At the left front hip of a walking toy, a link that pushes with up to 26 N swings the leg through 91 degrees, and this part joins the two. Distances run outward from the toy's middle plane. The link's 4.2 eye lies at 16.2 to 17.8 and 9 mm from the hip's axis. A fixed 3 mm stub, tapering 0.6 degrees, reaches from 17.9 to 24.4 on the axis, and the trunk's 9.3 bush, with the same taper, from 20.1 to 24.7. The leg hangs on a ring 4 thick with a 6.15 bore, its inner face at 25. A spring presses the ring inward with 22 N from a screw head at 36. The ring must slip at about 0.15 N m and seat again in one position only, where the leg's upward line stands 150 degrees counter-clockwise from the link's arm, seen from outside. 100,000 a year.

It slides in a bush, on a stub and under a ring, so acetal is the natural choice, moulded along its axis in one piece.

A 2 mm thick lever at 18 to 20 carries a 4 mm pin for the link, 0.3 longer than the link is thick, so a collar-head screw can hold the link without clamping it. At 0.15 N m the link pushes with up to 26 N, about 1 mm off the pin's root: some 4 MPa.

The 9 mm journal follows the bush's taper and ends in a shoulder at 25. Five ridges, 0.7 high with flanks of about 47 degrees, stand on it and turn the ring until the spring gives way. They lie at 0, ±80 and ±132 degrees from the leg's line, so the ring drops home in one position only. This also makes the part left-handed.

Beyond the shoulder a round 6 mm neck guides the ring as it lifts, so no key slides under torque. A 2.15 pilot, 9 deep, takes the spring's screw.

The part in CadQuery (millimetres):

```python
"""Front hip shaft. z is the distance from the dog's middle; the lever points along x. The teeth set the leg's angle to the lever, so there is a left and a right one."""

import math
import cadquery as cq

BOSS_DRAFT = 0.6
SEAM = 0.1
SMALL_PILOT, LARGE_PILOT = 1.6, 2.1
LINK_X = {"front": 16.2, "rear": 14.4}
LINK_T = 1.6
PIVOT_D, PLAY = 4, 0.2
LEVER_L, LEVER_T, LEVER_TIP, LEVER_HUB, LEVER_SET = 9, 2, 5.2, 11, {"front": 30, "rear": -45}
HIP_D, HIP_END, HIP_NECK_D, AXLE_D, AXLE_L = 9, 36, 6, 3, 50
CLUTCH_X = 25
CLUTCH_WAYS, CLUTCH_TOOTH = (0, 80, 132, -132, -80), (1.8, 0.5, 0.7)  # uneven, so that a leg seats in one position only


def polar(r, angle, about=(0, 0)):
    return about[0] + r * math.cos(math.radians(angle)), about[1] + r * math.sin(math.radians(angle))


def slope(angle):
    return math.tan(math.radians(angle))


LEVER_X = {end: x + LINK_T + PLAY for end, x in LINK_X.items()}


def turned(d, a, b, draft):
    """A round post or hole on the z axis, d across at level a, narrowing by the draft on its way to level b."""
    height = abs(b - a)
    direction = cq.Vector(0, 0, math.copysign(1, b - a))
    cone = cq.Solid.makeCone(d / 2, d / 2 - height * slope(draft), height, cq.Vector(0, 0, a), direction)
    return cq.Workplane(obj=cone)


def lead_in(d, level, into):
    """The 0.3 chamfer at the mouth of a hole that runs in the direction into (1 or -1)."""
    return turned(d + 0.6, level, level + 0.35 * into, 45)


end = "front"
side = 1

low, pin = LEVER_X[end], (LEVER_L, 0)
bore = AXLE_D + PLAY + (0.14 if end == "rear" else 0)  # the front stub has the bore's draft, the rear axle none

# lever, a band round the hub and the tip
hub_r, tip_r = LEVER_HUB / 2, LEVER_TIP / 2
tangent = math.degrees(math.acos((hub_r - tip_r) / LEVER_L))
shaft = (
    cq.Workplane("XY", origin=(0, 0, low))
    .moveTo(*polar(hub_r, tangent))
    .threePointArc((-hub_r, 0), polar(hub_r, -tangent))
    .lineTo(*polar(tip_r, -tangent, pin))
    .threePointArc((LEVER_L + tip_r, 0), polar(tip_r, tangent, pin))
    .close()
    .extrude(LEVER_T)
)

# pivot pin, boss and neck
pivot = cq.Workplane("XY", origin=(*pin, LINK_X[end] - SEAM)).circle(PIVOT_D / 2).extrude(low - LINK_X[end] + SEAM)
shaft = (
    shaft.union(pivot)
    .union(turned(HIP_D + 0.06, low + LEVER_T, CLUTCH_X, BOSS_DRAFT))
    .union(turned(HIP_NECK_D, CLUTCH_X, HIP_END, BOSS_DRAFT))
    .faces(">Z")
    .edges()
    .chamfer(0.3)
)

# clutch teeth, radial ridges on the shoulder
base, crest, high = CLUTCH_TOOTH
inner, outer = HIP_NECK_D / 2 - 0.3, HIP_D / 2 - 0.15
tooth = (
    cq.Workplane("YZ", origin=(inner, 0, 0))
    .polyline([
        (-base / 2, CLUTCH_X),
        (base / 2, CLUTCH_X),
        (crest / 2, CLUTCH_X + high),
        (-crest / 2, CLUTCH_X + high),
    ])
    .close()
    .extrude(outer - inner)
)
for turn in CLUTCH_WAYS:
    shaft = shaft.union(tooth.rotate((0, 0, 0), (0, 0, 1), 180 - LEVER_SET[end] + turn))

# axle bore and screw holes
shaft = (
    shaft.cut(turned(bore, low, AXLE_L / 2 + 0.3, BOSS_DRAFT))
    .cut(lead_in(bore, low, 1))
    .cut(turned(LARGE_PILOT + 0.05, HIP_END, HIP_END - 9, BOSS_DRAFT))
    .cut(lead_in(LARGE_PILOT, HIP_END, -1))
    .cut(cq.Workplane("XY", origin=(*pin, 0)).circle(SMALL_PILOT / 2).extrude(HIP_END))
)
if side < 0:
    shaft = shaft.mirror("XZ")

result = shaft
```
